Children will carry this puppy by its ears, so the left one must hold 90 N straight outward, 10 s, at the level of its main hole. It is fixed and does not move.

Positions are from the floor under the front axle, x forward, y left, z up. The head has two holes across its side, both at x = 26: one of 5.3 mm at z = 128, and one of 4.3 mm at z = 156. The head's outside is at y = 47.6 to 47.9 round the lower hole, and curves inward above it. Inside, a flat at y = 44.1 surrounds the lower hole, with room for a 10 mm washer. The head closes round both holes from front and back, so nothing has to be threaded through.

Stay inside y = 75, the edge of the box. The outside is glossy pink and seen close up, so sink marks are not acceptable. Quantity: 200,000 a year.

One peg carries the pull and a second stops the ear from turning. The 5.2 mm peg passes the lower hole and takes a 2.6 × 8 screw with a 10 mm washer head. With 5.6 mm of full thread, 90 N is 90 / 46 = 2 MPa of shear. The 4.2 mm pin only locates.

PP suits a piece that gets bent and dropped. It is injection moulded in pink as a shell with a 1.5 mm wall, open toward the head, about 72 by 45 mm. Its rim is straight up to z = 118 and then follows a 96 mm radius, like the head.

Four ribs, 0.85 mm thick, brace the main peg and end in a shoulder at y = 48.1, which stops on the head while the washer holds from inside, with about 0.4 mm of play: 0.3 at the shoulder and 0.1 at the washer. That is too loose for an ear that does not move: the shoulder must come in to y = 47.8, which leaves about 0.1 mm. The main peg is cored into the wall, which a dish thins by 0.4 mm round it, to keep sink marks off the face. The pin is cored only up to the wall and has no dish: its root is a ring about 1.4 mm thick on a 1.5 mm wall, which will sink the face. It must get the same dish.

The model, in build123d:

```python
"""Left ear."""

import math
from bisect import bisect
from collections import namedtuple
from functools import cache
from itertools import accumulate
from build123d import *

WALL = 1.5
SKIN_DRAFT = 1.5
DRAFT = 1
BORE_DRAFT = 0.7
PILOT_D = 2.15
BOSS_D = 5.5
LEAD_IN = 0.3
PEG_D, PEG_DRAFT, PEG_RIB, PEG_RELIEF, PEG_SHOULDER = 5.2, 0.55, 0.85, 0.4, 5.5  # the slim posts behind glossy faces
Lobe = namedtuple("Lobe", "at radii blend full turn lean tilt twin flare fade", defaults=(1, (2, 2), 0, 0, 0, 0, 0, 0))
Flat = namedtuple("Flat", "v h blend")  # a drafted plane that cuts the lobes before it
HEAD_SEAM_X = 26
EAR_PLANE = Plane((0, 0, 0), x_dir=(0, 0, 1), z_dir=(0, 1, 0))
EAR_Y, EAR_BEND_Z, EAR_BEND_R, EAR_MIDDLE = 50.5, 118, 96, (135, 24)
EAR_LOBES = (
    Lobe((121, 28.5, 1), (19, 22, 10), full=(2.1, 2.6)),
    Lobe((141, 20, 1), (27, 14, 10), 18, (2.1, 2.5), turn=6),
    Lobe((163, 25.5, 1), (9, 8.5, 7), 10, (2, 2.4), turn=30))
EAR_PEG_Z, EAR_PEG_Y, EAR_STOP_Y, EAR_PIN_Z, EAR_PIN_Y, EAR_PIN_D, EAR_RIB_LONG = 128, 44, 48.1, 156, 34, 4.2, 9
UP = (Align.CENTER, Align.CENTER, Align.MIN)


def slope(degrees):
    return math.tan(math.radians(degrees))


def blended(a, b, width):
    return min(a, b) - width / 6 * max(1 - abs(a - b) / width, 0) ** 3


def laid_on(lobe):
    """What one lobe or flat does to the distance from the skin."""
    skirt = slope(SKIN_DRAFT)
    if isinstance(lobe, Flat):
        return lambda so_far, u, v, h: -blended(-so_far, (lobe.v - v) * math.copysign(1, lobe.v) - skirt * (h - lobe.h), lobe.blend)
    (u0, v0, h0), (a, b, c), (n, m), rise = lobe.at, lobe.radii, lobe.full, slope(lobe.lean)
    cos_turn, sin_turn, cos_tilt, sin_tilt = (f(math.radians(t)) for t in (lobe.turn, lobe.tilt) for f in (math.cos, math.sin))

    def outside(u, v, h):
        u, v, h = u - u0, v - v0, h - h0
        u, h = u * cos_tilt - h * sin_tilt, u * sin_tilt + h * cos_tilt
        h -= u * rise
        wide = b * math.exp(lobe.flare * u / a)
        p, q, w = abs(u * cos_turn + v * sin_turn) / a + 1e-9, abs(v * cos_turn - u * sin_turn) / wide + 1e-9, max(h / c, 1e-9)
        r = (p ** n + q ** n) ** (1 / n)
        k = (r ** m + w ** m) ** (1 / m)
        steep = math.hypot((r / k) ** (m - 1) * math.hypot((p / r) ** (n - 1) / a, (q / r) ** (n - 1) / wide), (w / k) ** (m - 1) / c)
        return (k - 1) / steep + skirt * (h if c > 0 else -h)

    def added(so_far, u, v, h):
        d = blended(outside(u, v, h), outside(u, -v, h), lobe.twin) if lobe.twin else outside(u, v, h)
        width = lobe.blend * (1 + lobe.fade * math.tanh(2 * (u - u0) / a))
        return blended(so_far, d, width) if c > 0 else -blended(-so_far, d, width)
    return added


def sculpted(lobes, base=lambda u: 0):
    """How far a point lies outside the skin over these lobes; base lifts them along u."""
    steps = [laid_on(lobe) for lobe in lobes]

    def distance(u, v, h):
        d, h = 1000, h - base(u)
        for step in steps:
            d = step(d, u, v, h)
        return d
    return distance


def ear_rim(z):
    return EAR_Y - EAR_BEND_R + math.sqrt(EAR_BEND_R ** 2 - max(z - EAR_BEND_Z, 0) ** 2)


EAR = sculpted(EAR_LOBES, ear_rim)


def reach(shape, start, way, wall=0):
    """Where a line from inside meets the skin, or the face that lies wall under it."""
    spot = lambda t: tuple(s + t * w for s, w in zip(start, way))
    off = lambda t: shape(*spot(t)) + wall
    a, b, off_a, off_b = 0, 0.8, off(0), off(0.8)
    while off_b < 0:
        a, off_a, b, off_b = b, off_b, b * 1.2, off(b * 1.2)
    while abs(off_b) > 1e-3 and abs(b - a) > 1e-6:
        t = b - off_b * (b - a) / (off_b - off_a)
        off_t = off(t)
        a, off_a = (b, off_b) if off_t * off_b < 0 else (a, off_a / 2)
        b, off_b = t, off_t
    return spot(b)


def headroom(shape, start):
    """The free length along the pull, from a point inside to the wall."""
    return reach(shape, start, (0, 0, 1), WALL)[2] - start[2]


def evenly(path, count, trials):
    """count points at even steps along path(0 to 1), without its end."""
    spots = [path(k / trials) for k in range(trials + 1)]
    run = [0, *accumulate(map(math.dist, spots, spots[1:]))]
    steps = [(bisect(run, s := run[-1] * k / count) - 1, s) for k in range(count)]
    return [path((i + (s - run[i]) / (run[i + 1] - run[i])) / trials) for i, s in steps]


def rim(shape, foot, wall=0, around=96):
    """The skin's contour at the level of foot."""
    return evenly(lambda t: reach(shape, foot, (-5 * math.cos(math.tau * t), -5 * math.sin(math.tau * t), 0), wall), around, 3 * around)


def loop(points, plane=Plane.XY):
    """A smooth closed curve through the points; a long one in four arcs."""
    p, n = [plane.from_local_coords(point) for point in points], len(points)
    if n < 60:
        return Wire([Edge.make_spline(p, periodic=True, parameters=list(range(n + 1)))])
    way = lambda k: (p[(k + 1) % n] - p[k - 1]) * 2 / 3 - (p[(k + 2) % n] - p[k - 2]) / 12
    arcs = [[k % n for k in range(quarter * n // 4, (quarter + 1) * n // 4 + 1)] for quarter in range(4)]
    return Wire([Edge.make_spline([p[k] for k in arc], [way(arc[0]), way(arc[-1])], parameters=list(range(len(arc))), scale=False) for arc in arcs])


def lofted(contours, plane=Plane.XY):
    return Solid.make_loft([loop(points, plane) for points in contours], ruled=len(contours) == 2)


@cache
def skin(shape, foot, crown, wall, around, rings, plane=None):
    """The solid under the skin, lofted from the level of foot up to the point that lies toward crown; with wall, the room inside it."""
    top = reach(shape, foot, [c - f for c, f in zip(crown, foot)], wall)
    way = lambda spot, t: [(s - f) * math.cos(t * math.pi / 2) + (p - f) * math.sin(t * math.pi / 2) for s, p, f in zip(spot, top, foot)]
    ribs = [evenly(lambda t: reach(shape, foot, way(spot, t), wall), rings, rings) for spot in rim(shape, foot, wall, around)]
    contours = [[Vector(p) for p in ring] for ring in zip(*ribs)]
    last = [p - Vector(top) for p in contours[-1]]
    up = sum((a.cross(b) for a, b in zip(last, last[1:] + last[:1])), Vector()).normalized()
    return lofted(contours + [[Vector(top) + (p - up * p.dot(up)) / 5 for p in last]], plane or Plane.XY)


def turned(*corners):
    """A solid of revolution about z, from the corners (radius, z) of its section."""
    with BuildPart() as solid:
        with BuildSketch(Plane.XZ):
            with BuildLine():
                Polyline(*corners, close=True)
            make_face()
        revolve(axis=Axis.Z)
    return solid.part


def boss(long, deep, d=BOSS_D, draft=DRAFT, bore_draft=BORE_DRAFT):
    """A post with a screw's hole cored deep into its free end."""
    r = PILOT_D / 2
    return turned((0, deep), (r - deep * slope(bore_draft), deep), (r, LEAD_IN), (r + LEAD_IN, 0), (d / 2 - LEAD_IN, 0), (d / 2, LEAD_IN),
                  (d / 2 + long * slope(draft), long), (0, long))


def hole_room(shape, start):
    """How deep a screw's hole can be cored, from a point inside a skin to its wall."""
    return min(headroom(shape, (start[0] + PILOT_D / 2 * math.cos(k), start[1] + PILOT_D / 2 * math.sin(k), start[2])) for k in range(6))


def peg(shape, start, d=PEG_D):
    """A slim post behind a glossy face. Where a dish thins the wall, its core runs into it, so that the face doesn't sink."""
    deep = hole_room(shape, start) + PEG_RELIEF - 0.1
    return Pos(start) * boss(deep + 15, deep, d, PEG_DRAFT, PEG_DRAFT)


def peg_relief(shape, start):
    """A dish that thins the wall round a peg's root, for the same end."""
    r = PEG_D / 2 + 0.9
    ring = [Vector(reach(shape, tuple(Vector(start) + Vector(r, 0).rotate(Axis.Z, 45 * k)), (0, 0, 1), WALL - PEG_RELIEF)) for k in range(8)]
    up = (ring[0] - ring[4]).cross(ring[2] - ring[6]).normalized()
    floor = Vector(start) + Vector(0, 0, min((spot - Vector(start)).dot(up) for spot in ring) / up.Z)
    return Plane(floor, z_dir=up) * turned((0, 0), (r, 0), (r + 1.5, -1.5), (r, -2.5), (0, -2.5))


def peg_ribs(longs, high):
    """Ribs round a peg, a quarter turn apart, from z = 0 up into the wall."""
    with BuildPart() as ribs:
        with BuildSketch():
            for k, long in enumerate(longs):
                with Locations(Rot(0, 0, 90 * k) * Pos(PEG_D / 2 - 0.7, 0)):
                    Rectangle(long - PEG_D / 2 + 0.7, PEG_RIB, align=(Align.MIN, Align.CENTER))
        extrude(amount=high, taper=-PEG_DRAFT)
    return ribs.part


def rib_slope(rise):
    """What is left of a peg's ribs near it: a shoulder on z = 0, from which their edges climb by rise."""
    return turned((0, 0), (PEG_SHOULDER, 0), (PEG_SHOULDER + 1.5 * rise, rise), (0, rise))


def inside_ear_rim(lift=0):
    """All that lies on the head's side of the left ear's rim."""
    top, low = EAR_BEND_Z + 70, EAR_BEND_Z - 40
    with BuildPart() as beyond:
        with BuildSketch(Plane.YZ):
            with BuildLine():
                Polyline((ear_rim(top) + lift, top), (0, top), (0, low), (EAR_Y + lift, low), (EAR_Y + lift, EAR_BEND_Z))
                TangentArc((EAR_Y + lift, EAR_BEND_Z), (ear_rim(top) + lift, top), tangent=(0, 1))
            make_face()
        extrude(amount=100, both=True)
    return beyond.part


crown = (*EAR_MIDDLE, 60)
foot, rise = (EAR_PEG_Z, HEAD_SEAM_X, EAR_PEG_Y), 6
with BuildPart() as ribs:  # they brace the peg, and stop on the head
    with Locations((0, 0, rise)):
        Cylinder(2 * EAR_RIB_LONG, 20, align=UP)
    add(rib_slope(rise))
    add(peg_ribs([EAR_RIB_LONG] * 4, 20), mode=Mode.INTERSECT)
with BuildPart() as posts:
    add(Location((*foot[:2], EAR_STOP_Y), (0, 0, 45)) * ribs.part)
    add([peg(EAR, foot), peg(EAR, (EAR_PIN_Z, HEAD_SEAM_X, EAR_PIN_Y), EAR_PIN_D)])
with BuildPart() as hollow:
    add(inside_ear_rim())
    add(skin(EAR, (*EAR_MIDDLE, 29), crown, WALL, 64, 30, EAR_PLANE))
    add(EAR_PLANE * peg_relief(EAR, foot))
    add(EAR_PLANE * posts.part, mode=Mode.SUBTRACT)
with BuildPart() as ear:
    add(skin(EAR, (*EAR_MIDDLE, 30), crown, 0, 64, 30, EAR_PLANE))
    add(hollow.part, mode=Mode.SUBTRACT)

result = ear.part
```
